Where a hollow beam meets its column, the beam's front is open and needs a tie, which also has to hold two end buffers. Take distances from the column's face, heights from the beam's middle, and depths forward from the carriage plane. The beam offers a seat at depth -13 with M4 threads 5 mm from the column at heights ±27, between shoulders at ±33; its flanges begin at ±45. The column sends M4 screws in at heights ±41, depth -5.5, and takes two 4 mm dowels at ±12, depth -3. The buffers, with M4 studs 6 mm long, stand 17.5 mm from the column at heights ±27, depth 1.25. A 22 mm belt idler turns 24 mm from the column and shifts 3 mm either way. A runaway head of about 6.3 kg at 800 mm/s hits the buffers with some 1.1 kN. The yearly number is 600.

Two jobs meet here: joining beam to column, and stopping 1.1 kN. Putting the buffers on legs that run straight back to the column's face keeps that force in compression, not in the screws.

The block is milled from 6061 plate. Its body is 65.9 mm high, 0.1 mm less than the space between the shoulders, so the dowels and not the shoulders decide its place. It is 20 mm deep, and two M4 screws pass through it into the beam.

Between the legs a notch begins 8.5 mm from the column. The idler comes to 24 - 11 - 3 = 10 mm at its outermost, so 1.5 mm stays free.

Two wings, 10 mm thick, reach over the shoulders to ±44.8, just inside the flanges, and take the column's screws. The dowel holes are reamed from the column side. The buffers' threads are 7.2 mm deep for the 6 mm studs.

CAD program (CadQuery, mm):

```python
"""Beam end block."""

import cadquery as cq

PITCH = {3: 0.5, 4: 0.7, 5: 0.8, 6: 1.0}
CLEARANCE = {3: 3.4, 4: 4.5, 5: 5.5, 6: 6.6}
DOWEL_D = 4
BASE_X = 330
RAILS = {12: (12, 8, 25, 4.5, 13, 3, 27, 34.7, 21.7, 15, 20, 3.5), 9: (9, 6.5, 20, 3.5, 10, 2, 20, 39.9, 29.9, 16, 15, 3)}
RAIL_V = 27
SEAT_W = -13
SEAT_V = (RAIL_V - RAILS[12][0] / 2, RAIL_V + RAILS[12][0] / 2)
BUFFER_L = 16
BUFFER_STUD = 6
BUFFER_W = 1.25
STOP_W = (-3, 7)
BEAM_V = 47.5
BEAM_FLANGE = 2.5
END_BLOCK_PORTS = [(41, -5.5), (-41, -5.5)]
END_BLOCK_T, END_BLOCK_NOTCH, END_BLOCK_WING_W, END_BLOCK_DOWELS = 10, (8.5, 20), (-10.5, -0.5), [(-12, -3), (12, -3)]
X_TRAVEL = (-255, 255)
X_CARRIAGE_L = 83
PX = (1, 0, 0)
NX = (-1, 0, 0)


def stop_faces(travel, carriage):
    """Where the buffers of a belt axis are screwed on, and the way that they point."""
    reach = carriage / 2 + BUFFER_L
    return [(travel[0] - reach, PX), (travel[1] + reach, NX)]


def bores(x, spots, d, depth):
    return cq.Workplane("YZ", origin=(x, 0, 0)).pushPoints(spots).circle(d / 2).extrude(depth)


half, wing, (notch_u, notch_v) = SEAT_V[1] - 0.05, BEAM_V - BEAM_FLANGE - 0.2, END_BLOCK_NOTCH
leg, top = BASE_X - stop_faces(X_TRAVEL, X_CARRIAGE_L)[1][0], STOP_W[1]
corner_r = 4.2

# block with two legs
notch = (
    cq.Workplane("XY", origin=(notch_u, 0, SEAT_W))
    .box(leg - notch_u, 2 * notch_v, top - SEAT_W, centered=(False, True, False))
    .edges("|Z and <X")
    .fillet(corner_r)
)
end = (
    cq.Workplane("XY", origin=(0, 0, SEAT_W))
    .box(leg, 2 * half, top - SEAT_W, centered=(False, True, False))
    .cut(notch)
)

# wings, rounded into the legs
wings = (
    cq.Workplane("XY", origin=(0, 0, END_BLOCK_WING_W[0]))
    .moveTo(0, half)
    .lineTo(0, wing)
    .lineTo(END_BLOCK_T, wing)
    .lineTo(END_BLOCK_T, half + corner_r)
    .tangentArcPoint((corner_r, -corner_r))
    .close()
    .extrude(END_BLOCK_WING_W[1] - END_BLOCK_WING_W[0])
)
end = end.union(wings).union(wings.mirror("XZ"))

# rail screws
end = end.cut(
    cq.Workplane("XY", origin=(0, 0, SEAT_W))
    .pushPoints([(END_BLOCK_T / 2, v) for v in (-RAIL_V, RAIL_V)])
    .circle(CLEARANCE[4] / 2)
    .extrude(top - SEAT_W)
)

# tapped ports and dowels
end = end.cut(bores(0, END_BLOCK_PORTS, 4, END_BLOCK_T))
end = end.cut(bores(0, END_BLOCK_DOWELS, DOWEL_D, notch_u))

# tapped holes of the buffers
buffers = [(v, BUFFER_W) for v in (-RAIL_V, RAIL_V)]
thread = BUFFER_STUD + 1.2
end = end.cut(bores(leg, buffers, 4 - PITCH[4], -(thread + 2 * PITCH[4])))
end = end.cut(bores(leg, buffers, 4, -thread))

result = end
```
